Between the foot of a small press and its lower die sits a removable holder. Heights are from the foot's seat.

- Foot: flat seat 22 mm across, with a 12.2 mm bore right through, 25 mm deep. The standard shank for it is 12.15 mm.
- An M6 set screw enters the bore from the side at -9.5 mm and clamps the holder.
- Lower die: 8.96 mm across, 6 mm long, with a 4 mm hole through it and a 0.3 mm chamfer round its bottom edge. Its face must stand at +9.5 mm.
- The upper tool, 12 mm across, closes onto that face with up to 8 kN.
- Slugs must fall through, and a drift from below must be able to push the holder out.
- It is in plain view of the shop's customers.
- 2,000 a year.

The holder is a stepped disc, turned from brass bar and polished, since it is in view and the hard die takes the wear.

A 28 mm flange, 5 mm thick, rests on the seat and carries the load. It overhangs the seat by 3 mm all round, so fingers can lift it. A 17.5 mm step raises the die to its height. The die sits in a 9 mm bore, 5.5 mm deep, and stands 0.5 mm proud, so the upper tool meets steel and not brass. The floor round the 5 mm slug hole takes the thrust. At 8 kN it sees about 227 MPa, which must be tested for denting.

The shank is 12.15 mm across and 18 mm long. A 10 mm waist, 7 mm wide, faces the set screw, so the marks it leaves cannot jam the shank in its bore.

CAD program (FreeCAD, mm):

```python
"""Die holder."""

import FreeCAD as App
import Part
from FreeCAD import Vector

SEAT_Z = 25  # this and CLAMP_Z are heights from the foot's underside; the part's z = 0 is the seat
GUIDE_D = 12.2  # the standard 12.2 seat for lower dies
CLAMP_Z = 15.5
HOLDER_D, HOLDER_H, STEP_D, STEP_H = 28, 5, 17.5, 4
SHANK_D, SHANK_L, KNOCK_D = GUIDE_D - 0.05, 18, 5  # the standard 12.15 shank
WAIST_D, WAIST_W, WAIST_Z = 10, 7, CLAMP_Z - SEAT_Z  # the holder screw bites here, clear of the fit
LOWER_D = 9
LOWER_PROUD = 0.5
LOWER_L = 6
BREAK = 0.5  # chamfer on turned edges

top = HOLDER_H + STEP_H
pocket = top - (LOWER_L - LOWER_PROUD)

# half section as (radius, z), from the bottom of the bore up the outside
section = [
    (KNOCK_D / 2, -SHANK_L),
    (SHANK_D / 2 - BREAK, -SHANK_L),
    (SHANK_D / 2, -SHANK_L + BREAK),
    (SHANK_D / 2, WAIST_Z - WAIST_W / 2),
    (WAIST_D / 2, WAIST_Z - WAIST_W / 2),
    (WAIST_D / 2, WAIST_Z + WAIST_W / 2),
    (SHANK_D / 2, WAIST_Z + WAIST_W / 2),
    (SHANK_D / 2, 0),
    (HOLDER_D / 2 - BREAK, 0),
    (HOLDER_D / 2, BREAK),
    (HOLDER_D / 2, HOLDER_H - BREAK),
    (HOLDER_D / 2 - BREAK, HOLDER_H),
    (STEP_D / 2, HOLDER_H),
    (STEP_D / 2, top - BREAK),
    (STEP_D / 2 - BREAK, top),
    (LOWER_D / 2, top),
    (LOWER_D / 2, pocket),
    (KNOCK_D / 2, pocket),
]
points = [Vector(r, 0, z) for r, z in section]
profile = Part.Face(Part.makePolygon(points + points[:1]))
holder = profile.revolve(Vector(0, 0, 0), Vector(0, 0, 1), 360)

result = holder
Part.show(result)
```
